Two wire ropes move the plate handler's blade, one drawing it in and one pushing it out. Both end at a small anchor under the blade's root.

Take x toward the blade's tip and y to its left, from the swivel's axis, and depths from the blade's underside. The ropes are 0.45 thick and run 7 deep. The one at y = -20 pulls toward -x, the one at y = -13.5 toward +x. They come made up, with crimped ferrules 2 across and 3 long, so they can't be threaded through a hole.

The blade has a countersunk M3 hole at (-66, -16.3). With the blade drawn in, there is room from x = -70 to -62.5, from y = -23 to -10.2 and down to 10. At full stroke the front rope's sheave comes right up to the limit at -62.5. So only the ferrule at y = -13.5 may stand out behind, by 2.

Each rope is kept at 15 N and sees 23 N at peak. 40 a year.

Made-up ropes have to drop in from the side. So each gets a slot 1 mm wide, open below, that ends in a 2.2 seat for its ferrule. The rope slips up into the slot, and its own pull draws the ferrule home. At 23 N the ferrule bears on about 1.7 mm², or 14 MPa, which 6061 takes easily.

The body is a piece of flat bar, 6 x 11 x 9, sawn, drilled, tapped and slotted. That leaves 1 mm below it.

One M3 thread holds it, and it passes close between the ropes. Therefore the seats differ in depth. The one at y = -20 takes its whole ferrule, 3 deep, and so clears the front sheave's edge by 0.5 at full stroke. The one at y = -13.5 is only 1.2 deep and stops short of the thread, beside which it would leave a wall of just 0.2, so 1.8 of that ferrule stands out behind.

The ropes pull opposite ways, 6.5 apart. That couple of about 0.1 N m is left to the screw's clamping.

The part in build123d (millimetres):

```python
"""Blade anchor. Hangs under the blade's root, and holds a ferrule of each strand in a seat; z = 0 is its underside"""

from build123d import *

DOWN = (0, 0, -1)
LEFT = (-1, 0, 0)
RIGHT = (1, 0, 0)
HANGING = (Align.CENTER, Align.CENTER, Align.MAX)
CUT = Mode.SUBTRACT
RAIL9 = dict(width=9, height=6.5, waist=7.4, pitch=20, screw=3, head=6, sink=3.5, top=10, gap=2, block=20, length=28.9, steel=18.9, holes=(10, 15), deep=3)
MIDDLE_Z = 174
MIDDLE_T = 3
SHEAVES = [(-77, -26.5), (47, -20)]
ROPE_R = 6.5
ROPE_Z = 180
BLADE_STRANDS, HEAD_STRANDS = [[y + side * ROPE_R for _, y in SHEAVES] for side in (1, -1)]  # y of the rear strand, which draws the blade in, and of the front one
ROPE_SLOT = 1
FERRULE_SEAT = 2.2
FERRULE_SINKS = (3, 1.2)
BLADE_ANCHOR, BLADE_ANCHOR_H, BLADE_ANCHOR_SCREW = ((-69, -63), (-22, -11)), 9, (-66, -16.3)
BLADE_Z = MIDDLE_Z + MIDDLE_T + RAIL9["top"]


def facing(way, points):
    """Places whose z looks out of a face: for a hole that starts there, or a screw that bears there."""
    return [Plane(origin=point, z_dir=way).location for point in points]


def below(z, points):
    return facing(DOWN, [(x, y, z) for x, y in points])


def block(x, y, z, mode=Mode.ADD):
    with Locations((sum(x) / 2, sum(y) / 2, sum(z) / 2)):
        Box(abs(x[1] - x[0]), abs(y[1] - y[0]), abs(z[1] - z[0]), mode=mode)


def holes(places, d, depth):
    with Locations(*places):
        Cylinder(d / 2, depth, align=HANGING, mode=CUT)


ends, rope = BLADE_ANCHOR[0], ROPE_Z - BLADE_Z + BLADE_ANCHOR_H
with BuildPart() as anchor:
    block(*BLADE_ANCHOR, (0, BLADE_ANCHOR_H))
    holes(below(0, [BLADE_ANCHOR_SCREW]), 3, BLADE_ANCHOR_H)
    for way, x, y, sink in zip((RIGHT, LEFT), ends[::-1], BLADE_STRANDS, FERRULE_SINKS):
        block(ends, (y - ROPE_SLOT / 2, y + ROPE_SLOT / 2), (0, rope + ROPE_SLOT / 2), CUT)
        holes(facing(way, [(x, y, rope)]), FERRULE_SEAT, sink)

result = anchor.part
```
